- On a drone's landing gear, a thin crossbar meets a leg. This part is one half of the joint there; a mirrored half closes it from the other side of the plane through both tube axes.
- Leg: 28 mm tube, running through.
- Crossbar: 16 mm tube, at 80° to the upper part of the leg; its end stops 19 mm from the leg's axis.
- Both tubes have 4.1 mm holes square to the parting plane: the leg where the axes cross, the crossbar 43 mm from there.
- A hard landing pulls the crossbar with about 250 N and tries to change the angle.
- Mud, sun, stones; dissimilar metals should not trap water.
- 800 a year.

Welding thin aluminium tubes would soften them beside the joint, so two shells are glued and riveted round them. At 800 a year a mould is reasonable, and glass-filled nylon is stiff and doesn't corrode against the tubes.

The shell parts exactly on the tube axes, so it leaves the mould without undercuts; its three mouths have 3° of draft. Walls are about 3 mm throughout, also in the flare, which is hollow, so there are no thick spots to sink.

It grips 56 mm of leg and reaches 54 mm from the leg's axis, so it covers 35 mm of crossbar. The flare is about 38 mm high where it leaves the leg and runs out 36 mm from the leg's axis, which stiffens the angle. The rivet holes are 4.3 mm, slightly over those in the tubes, to allow for moulding scatter. Each half takes 125 N at the crossbar's rivet: 125 / (4 x 3) = 10 MPa of bearing.

The part in build123d (millimetres):

```python
"""Tee shell right."""

import math
from build123d import *

RIVET_HOLE = 4.1
LEG_D = 28
LEG_SPLAY = 10
BAR_D = 16
TEE_WALL, TEE_L, TEE_REACH, TEE_RIVET, TEE_PLAY = 3, 56, 54, 43, 0.15
TEE_FLARE = [(0, 15.5, 22), (17, 13.5, 19), (36, 10.4, 10.4)]  # along the crossbar, half width, half height
LEG_DOWN = Vector(math.sin(math.radians(LEG_SPLAY)), 0, -math.cos(math.radians(LEG_SPLAY)))  # of the right legs
Y = Vector(0, 1, 0)
STANDING = (Align.CENTER, Align.CENTER, Align.MIN)


def drill(places, way, diameter, depth):
    """Holes from each place along way, in the part being built."""
    with Locations(*[Plane(place, z_dir=way) for place in places]):
        Cylinder(diameter / 2, depth, align=STANDING, mode=Mode.SUBTRACT)


def outline(corners):
    """A polygon whose corners are (x, y), or (x, y, radius) where they are rounded."""
    if sum(a[0] * b[1] - b[0] * a[1] for a, b in zip(corners, [*corners[1:], corners[0]])) < 0:
        corners = corners[::-1]
    with BuildSketch() as sketch:
        Polygon(*[corner[:2] for corner in corners], align=None)
        for corner in corners:
            if len(corner) > 2:
                fillet(sketch.vertices().sort_by_distance((*corner[:2], 0))[0], corner[2])
    return sketch.sketch


TEE_WAY = Vector(LEG_DOWN.Z, 0, LEG_DOWN.X)  # of the crossbar, as it lies in the tee


def tee_form(leg, bar, inset):
    """The leg runs along z; the crossbar leaves toward -x and flares into it."""
    with BuildPart() as form:
        for along, wide, high in TEE_FLARE:
            with BuildSketch(Plane(TEE_WAY * along, x_dir=Y, z_dir=TEE_WAY)):
                Ellipse(wide - inset, high - inset)
        loft()
        Cylinder(leg, 2 * TEE_L)
        with Locations(Plane((0, 0, 0), x_dir=Y, z_dir=TEE_WAY)):
            Cylinder(bar, 2 * TEE_REACH, align=STANDING)
    return form.part


def tee_room():
    return tee_form((LEG_D + TEE_PLAY) / 2, (BAR_D + TEE_PLAY) / 2, TEE_WALL)


def tee_draft(hand):
    """Ends the three mouths of a shell, with draft from the split."""
    side, (run, _, rise) = LEG_D, TEE_WAY
    ends = [((TEE_REACH - rise * z) / run, z) for z in (-TEE_L / 2, TEE_L / 2)]
    with BuildPart() as draft:
        extrude(Plane.XZ * outline([*ends, (side, TEE_L / 2), (side, -TEE_L / 2)]), -hand * LEG_D, taper=3)
    return draft.part


hand = -1

with BuildPart() as shell:
    add(tee_form(LEG_D / 2 + TEE_WALL, BAR_D / 2 + TEE_WALL, 0))
    add(tee_draft(hand), mode=Mode.INTERSECT)
    add(tee_room(), mode=Mode.SUBTRACT)
    drill([(0, 0, 0), TEE_WAY * TEE_RIVET], Y * hand, RIVET_HOLE + 0.2, LEG_D)

result = shell.part
```
